One of two pivots on which a painting robot's wrist swings 140° each way. The wrist motor's leads pass through it. Positions in mm count along the pivot axis from the wrist's middle plane.
- Wrist body: flat face at 38.5 with a 22 mm pilot bore; six M4 threads on a 29 mm circle.
- Seal lip: on 40 mm diameter, between 41.5 and 46.5.
- Bearing: 40 x 52 x 7, from 47 to 54. A shim of about 0.5 beside it takes up end play and needs a shoulder.
- Leads: a 5 mm bundle, led sideways by a rubber grommet that fits an 18 mm hole and stands 7.5 proud. The leads then coil round the pivot and mustn't catch on anything.
- A flat cover closes the space at 70.8.
- Radial load: 500 N.
- Greased bearing; 800 a year.

Everything here is round and on one axis, so I turn it from C45 bar and drill the screw holes afterwards.

A 22 mm nose, 4 mm long, centres it in the wrist body. The 40 mm journal serves both the seal and the bearing. A flange of 43.5 mm at 54.5 holds the shim against the bearing's inner ring.

The bore is 18 mm for the grommet. The outer neck ends at 62, so the grommet stops at 69.5, just under the cover. The neck is 20.6 mm across because the screw counterbores start at 21 mm. The leads coil round this smooth neck, and the screw heads are sunk 5.5 mm, out of their way. That leaves 1.5 mm of journal wall beside the counterbores, the thinnest place under the bearing.

The load acts 12 mm from the seat, so the screws hold a moment of only 500 x 0.012 = 6 N m.

The journal goes in through the seal. A 0.4 mm chamfer on its end is too small to open the lip, and can cut or fold it, so the end has a smooth taper from 37 to 40 mm at 30° to the axis. That is 2.6 mm long and ends at 41.1, short of the seal.

The part in build123d (millimetres):

```python
"""Trunnion."""

from math import cos, radians, sin, tan
from types import SimpleNamespace
from build123d import *

def polar(r, angle, about=(0, 0)):
    return about[0] + r * cos(radians(angle)), about[1] + r * sin(radians(angle))


def bolt_circle(d, count, first=0, about=(0, 0)):
    return [polar(d / 2, first + 360 * k / count, about) for k in range(count)]


CLEAR = {3: 3.4, 4: 4.5, 5: 5.5, 6: 6.6, 8: 9, 10: 11, 14: 15.5}
COUNTERBORE = {4: 8, 5: 9.5, 6: 11, 8: 14, 10: 17.5}
DRILL_POINT = 140
SLIP = 0.04
SLIM_BEARING = (40, 52, 7)
J5_BEARING_Y = 47
TRUNNION_SHIM = (40, 43.5, 0.5)
TRUNNION_Y = 38.5
TRUNNION_SCREWS = bolt_circle(29, 6, 30)
TRUNNION_BORE = 18
TRUNNION_END = 56.5
TRUNNION_SINK = 5.5
TRUNNION_PILOT, TRUNNION_NOSE = 22, 34.5  # nose that centres the trunnion in the wrist body: diameter of the body's pilot bore, and where the nose starts
COIL_DRUM = (20.6, 62)  # diameter and end of the neck that the wrist motor's leads coil round
SEAL_TAPER = (37, 41.1)  # opens the seal's lip as the journal goes in: diameter at the journal's end, and where the taper ends


def spot(way, at, point=(0, 0)):
    u, v = point
    return {"x": Vector(at, u, v), "y": Vector(u, at, v), "z": Vector(u, v, at)}[way[-1]]


def sign(way):
    return -1 if way[0] == "-" else 1


def seat(way, at, point=(0, 0), turn=0):
    """A place on the face that looks this way, with z along the face's normal."""
    return Location(Plane(spot(way, at, point), spot(way, 0, (1, 0)), spot(way, sign(way)))) * Rot(0, 0, turn)


def spun(points):
    """A body of revolution about z from (radius, z) points."""
    return Solid.revolve(Face(Wire.make_polygon([(r, 0, z) for r, z in points])), 360, Axis.Z)


FEATURES = []


def note(kind, **sizes):
    FEATURES.append(SimpleNamespace(kind=kind, **sizes))


def sink(way, at, points, profile):
    with Locations(*(seat(way, at, p) for p in points)):
        add(spun(profile), mode=Mode.SUBTRACT)


def point_of(d, angle=DRILL_POINT):
    return d / 2 / tan(radians(angle / 2))


def drilled(what, way, at, points, d, depth, angle=DRILL_POINT):
    sink(way, at, points, [(0, 0), (d / 2, 0), (d / 2, -depth), (0, -depth - point_of(d, angle))])
    note("drill", what=what, way=way, at=at, depth=depth, d=d, points=points)


def spotfaced(what, way, at, points, d, depth):
    sink(way, at, points, [(0, 0), (d / 2, 0), (d / 2, -depth), (0, -depth)])
    note("spot", what=what, way=way, at=at, depth=depth, d=d, points=points)


def counterbored(what, way, at, points, size, head, depth):
    spotfaced(what, way, at, points, COUNTERBORE[size], head)
    drilled(what, way, at, points, CLEAR[size], depth)


def stepped(start, steps, edge, outward, sharp=None):
    """(radius, z) points of steps (diameter, end) or tapers (diameter, end, end diameter), with their outside corners chamfered."""
    points = []
    for k, (d, end, *taper) in enumerate(steps):
        before = steps[k - 1][-1 if len(steps[k - 1]) == 3 else 0] if k else d - 9 * outward
        after = steps[k + 1][0] if k + 1 < len(steps) else d - 9 * outward
        for own, other, z, into in ((d, before, start, 1), (taper[0] if taper else d, after, end, -1)):
            c = round(min(edge, outward * (own - other) / 5, (end - start) / 3), 1) if own and own != sharp else 0
            points += [(own / 2 - outward * c, z), (own / 2, z + into * c)][::into] if c > 0.15 else [(own / 2, z)]
        start = end
    return [p for k, p in enumerate(points) if not k or p != points[k - 1]]


def turned(start, outside, inside=None, edge=0.5, sharp=None):
    outer = stepped(start, outside, edge, 1, sharp)
    inner = stepped(start, inside or [(0, outside[-1][1])], edge, -1)
    with BuildSketch(Plane.XZ) as profile:
        Polygon(*outer, *inner[::-1], align=None)
    revolve(profile.sketch, Axis.Z)
    note("turn", start=start, outside=outside, inside=inside, edge=edge, sharp=sharp)


shoulder = J5_BEARING_Y + SLIM_BEARING[2] + TRUNNION_SHIM[2]
journal = SLIM_BEARING[0] - SLIP / 2
with BuildPart() as pin:
    turned(TRUNNION_NOSE, [(TRUNNION_PILOT - SLIP / 4, TRUNNION_Y), (*SEAL_TAPER, journal), (journal, shoulder), (43.5, TRUNNION_END), COIL_DRUM],
           [(TRUNNION_BORE, COIL_DRUM[1])], 0.4, sharp=SEAL_TAPER[0])  # a chamfer here would steepen the taper
    counterbored("screws", "+z", TRUNNION_END, TRUNNION_SCREWS, 4, TRUNNION_SINK, TRUNNION_END + 0.3 - TRUNNION_Y)

result = pin.part
```
